When a chuck's pinion is turned hard, its bevel teeth push it outward with about 300 N, and this piece has to keep it in while letting it turn. It goes in from the chuck's rear face, which a flange covers afterwards, through a hole that is threaded M6 for 9 mm and then 5 mm wide down to 33 mm; between 10.5 and 27.5 mm deep the hole breaks into the pinion's bore, where a groove 5 mm wide with a bottom 17 mm across passes, the pinion's axis lying 19 mm deep and 11 mm to the side. Each chuck has two, so we need 3,000 a year, and they must come out again for service.

A screw and a pin in one piece do the job: the thread holds it in place and the plain end stands in the groove. I turn it from 11SMnPb30 bar, which cuts cleanly, then thread and slot it.

The pin is 4.7 mm across. That is under the core of the M6 thread, so it passes the threaded hole, and it has 0.3 mm of play in the 5 mm groove. To the groove's bottom it keeps 0.15 mm.

At 31 mm long, it reaches 4 mm past the end of the opening at 27.5 mm, so the hole supports it on both sides of the pinion. The 300 N then shears two sections: 300 / (2 × 17.3 mm²) = 9 MPa. Bending across the 17 mm opening counts for more: with the whole load at the middle, 300 × 17 / 4 = 1,275 N mm on a section modulus of 10.2 mm³ makes 125 MPa. Cold-drawn 11SMnPb30 yields at about 400 MPa, so the pin holds.

The thread is 7 mm long in 9 mm of tapped hole, so the screw can sit 0.5 mm below the rear face and leave the flange flat. There is no head, only a slot 1 mm wide and 2 mm deep for a screwdriver.

The part in OpenSCAD (millimetres):

```openscad
// Retaining screw. z = 0 at its slotted end, which sits 0.5 mm below the chuck's rear face; the pin points to -z, into the chuck.

$fn = 96;

EDGE = 0.5;  // chamfer on the pin's tip

// M6
RETAINER_L = 31;
RETAINER_HEAD_L = 7;
RETAINER_PIN_D = 4.7;
RETAINER_SLOT = [1, 2];  // width, depth

eps = 0.01;

pin = RETAINER_PIN_D / 2;
head = 6 / 2;

module screw() {
    difference() {
        rotate_extrude()
            polygon([
                [0, 0],
                [pin, 0],
                [head, pin - head],
                [head, -RETAINER_HEAD_L],
                [pin, pin - head - RETAINER_HEAD_L],
                [pin, EDGE - RETAINER_L],
                [pin - EDGE, -RETAINER_L],
                [0, -RETAINER_L]
            ]);
        cube([2 * (head + eps), RETAINER_SLOT[0], 2 * RETAINER_SLOT[1]], center = true);
    }
}

screw();
```
